This upright side wall carries the elbow drive of a desktop robot arm. Datum: the shoulder axis and the wall's inner face, which looks toward the arm.

- Reducer outside, on the shoulder axis: pilot 22 mm, nose 36 mm, four M3 threads diagonally on a 28 mm circle. Mounting face 7.5 mm outside the datum face. Torque 3.6 N m, drive 0.59 kg.
- The arm turns 2.5 mm inside the datum face.
- Floor 103 mm below the axis; M4 screws come up 36 mm behind and 32 mm ahead, 4 mm outside the datum face.
- Two cross ties, with 6 mm spigots 2.2 mm long and M4 threads, set the wall's position: 34.0 ahead, 27.7 below; 32 behind, 80 below.
- Two M2 switch screws, 9.5 mm apart, centred 32 behind and 36.3 below, adjustable by 1.2 mm up and down.
- Circuit board: two M3 studs, 19 and 42 mm below, 46 mm behind, 4 mm outside.
- 1,000 a year.

Apart from the threads in its edges, this is a flat pattern of holes, so I laser-cut the wall from 8 mm aluminium 6061 and mill the seats. The 2.7 mm switch slots are milled too, and the 3.4 mm screw holes drilled: both are under half the sheet's thickness, too narrow for a clean laser cut. The thickness comes from the edges: an M4 thread in the foot keeps 2 mm of metal on each side.

Rolled sheet varies, so a 37 mm seat is faced to 7.5 mm from the inner face. The reducer then sits in the right place whatever the sheet measures. Its four screws are countersunk from inside, because the arm passes only 2.5 mm away.

The ties place the wall. Each gets a reamed 6 mm seat, 3 mm deep, with a 4.5 mm screw hole behind it. The foot therefore needs no dowels, which would fight the ties.

The switch screws pass through upright slots, 2.7 mm wide and 5.1 mm long. The outline is 88 mm long at the foot and narrows toward the top, where only the reducer needs support.

The model, in CadQuery:

```python
"""Right cheek: the wall, lying on its inner face. The origin is on the shoulder axis; x points ahead, y up and z outward."""

import math
import cadquery as cq

SHOULDER_Z = 146
ARM_LOW = 5
OVERRUN = 1
PITCH = {2: 0.4, 3: 0.5, 4: 0.7, 5: 0.8}
CLEAR = {3: 3.4, 4: 4.5}
TAP_DEPTH = {3: 7, 4: 10}  # of blind threads
SINK_D = 6.8
LEAD = 0.3  # lead-in chamfer
PILOT_SEAT = 3
SETTING = 1.2
M2_SLOT = 2.7
BASE_T = 6
FOOT_H = 8
BASE_TOP = FOOT_H + BASE_T
SLEW_B = 7
SLEW_GAP = 6
SPINDLE_FOOT = 2.5
SLEW_STACK = 2 * SLEW_B + SLEW_GAP
SLEW_Z = BASE_TOP + SPINDLE_FOOT
FLOOR_T = 8
FLOOR_SEAT = 1.5
FLOOR_Z = SLEW_Z + SLEW_STACK - FLOOR_SEAT
FLOOR_TOP = FLOOR_Z + FLOOR_T
CHEEK_IN, CHEEK_T, CHEEK_TOP = 30, 8, 25
DRIVE_SEAT, DRIVE_SEAT_D = 7.5, 37  # the reducer's seat is faced to this thickness from the cheek's inner face
CHEEK_REAR, CHEEK_FRONT, CHEEK_FOOT = -46, 42, FLOOR_TOP - SHOULDER_Z
CHEEK_SCREWS = (-36, 32)
TIE_PILOT = 6
LOWER_TIE = (-32, -80)  # from the shoulder
FRONT_BUFFER_D, CHIN = 24, 32  # the buffer on the front tie, and how far along the arm it meets it
REDUCER_PCD = 28
REDUCER_PILOT = 22
ARM_R = 18
SWITCH_PITCH = 9.5
ARM_SWITCH = (-32, -36.3)  # from the shoulder
BOARD_Z = 110
BOARD_HOLES = [(s * (CHEEK_IN + CHEEK_T / 2), y) for s in (-1, 1) for y in (-6, 17)]


def turned(point, angle):
    c, s = math.cos(math.radians(angle)), math.sin(math.radians(angle))
    return (point[0] * c - point[1] * s, point[0] * s + point[1] * c)


def polar(radius, angle):
    return turned((radius, 0), angle)


def plus(*points):
    return tuple(map(sum, zip(*points)))


def circle_of(pcd, start=45):
    return [polar(pcd / 2, start + 90 * k) for k in range(4)]


FRONT_STOP = turned((CHIN, -ARM_R - FRONT_BUFFER_D / 2), ARM_LOW - OVERRUN)  # the front tie, under the arm's front edge
ARM_SWITCH_HOLES = [plus(ARM_SWITCH, (s * SWITCH_PITCH / 2, 0)) for s in (-1, 1)]
STANDOFF_HEIGHTS = sorted({BOARD_Z - SHOULDER_Z + y for _, y in BOARD_HOLES})


def wrap(*circles):
    """The line drawn anticlockwise round circles (x, y, r); r = 0 is a sharp corner, as the first must be."""
    normals = []
    for (x0, y0, r0), (x1, y1, r1) in zip(circles, circles[1:] + circles[:1]):
        normals.append(math.degrees(math.atan2(y1 - y0, x1 - x0) - math.acos((r0 - r1) / math.hypot(x1 - x0, y1 - y0))))
    on = lambda circle, angle: plus(circle[:2], polar(circle[2], angle))
    line = cq.Workplane("XY").moveTo(*circles[0][:2])
    for circle, a, b in zip(circles[1:], normals, normals[1:]):
        line = line.lineTo(*on(circle, a))
        if circle[2]:
            line = line.threePointArc(on(circle, a + (b - a) % 360 / 2), on(circle, b))
    return line.close()


def tapped(d, depth):
    """The cutter of a blind thread, drilled three pitches deeper with a 118 degree point."""
    drill = d - PITCH[d]
    bottom = depth + 3 * PITCH[d]
    return (
        cq.Workplane("XZ")
        .polyline([(0, 0), (d / 2, 0), (d / 2, -depth), (drill / 2, -depth), (drill / 2, -bottom), (0, -bottom - 0.3 * drill)])
        .close()
        .revolve(360, (0, 0, 0), (0, 1, 0))
        .val()
    )


def cheek_outline(foot=CHEEK_FOOT):
    r = 5
    return wrap((CHEEK_REAR, foot, 0), (CHEEK_FRONT, foot, 0), (CHEEK_FRONT - r, -21, r), (9, CHEEK_TOP - r, r), (-9, CHEEK_TOP - r, r),
                (CHEEK_REAR + r, -14, r))


plate = cheek_outline().extrude(CHEEK_T)

# holes from the inner face, where the local coordinates are (y, x)
plate = (
    plate.copyWorkplane(cq.Workplane("YX"))
    .pushPoints([(0, 0)])
    .cskHole(REDUCER_PILOT, REDUCER_PILOT + 2 * LEAD, 90)
    .pushPoints(circle_of(REDUCER_PCD))
    .cskHole(CLEAR[3], SINK_D, 90)
)

# screw holes, with reamed seats for the ties' spigots
ties = [(y, x) for x, y in (FRONT_STOP, LOWER_TIE)]
plate = (
    plate.pushPoints(ties)
    .cboreHole(CLEAR[4], TIE_PILOT - 0.2, PILOT_SEAT + 0.5)
    .pushPoints(ties)
    .cskHole(TIE_PILOT, TIE_PILOT + 2 * LEAD, 90, PILOT_SEAT)
)

# the reducer's seat
plate = (
    plate.copyWorkplane(cq.Workplane("XY", origin=(0, 0, DRIVE_SEAT)))
    .circle(DRIVE_SEAT_D / 2)
    .cutBlind(CHEEK_T - DRIVE_SEAT)
)

# threads in the foot and in the rear edge
foot_thread = tapped(4, TAP_DEPTH[4])
plate = (
    plate.copyWorkplane(cq.Workplane("XZ", origin=(0, CHEEK_FOOT, CHEEK_T / 2)))
    .pushPoints([(x, 0) for x in CHEEK_SCREWS])
    .cutEach(lambda loc: foot_thread.moved(cq.Location((0, 0, 0))).moved(loc), True)
)
rear_thread = tapped(3, TAP_DEPTH[3])
plate = (
    plate.copyWorkplane(cq.Workplane("ZY", origin=(CHEEK_REAR, 0, CHEEK_T / 2)))
    .pushPoints([(0, y) for y in STANDOFF_HEIGHTS])
    .cutEach(lambda loc: rear_thread.moved(loc), True)
)

# setting slots of the arm's switch
plate = (
    plate.copyWorkplane(cq.Workplane("XY"))
    .pushPoints(ARM_SWITCH_HOLES)
    .slot2D(M2_SLOT + 2 * SETTING, M2_SLOT, 90)
    .cutBlind(CHEEK_T)
)

result = plate
```
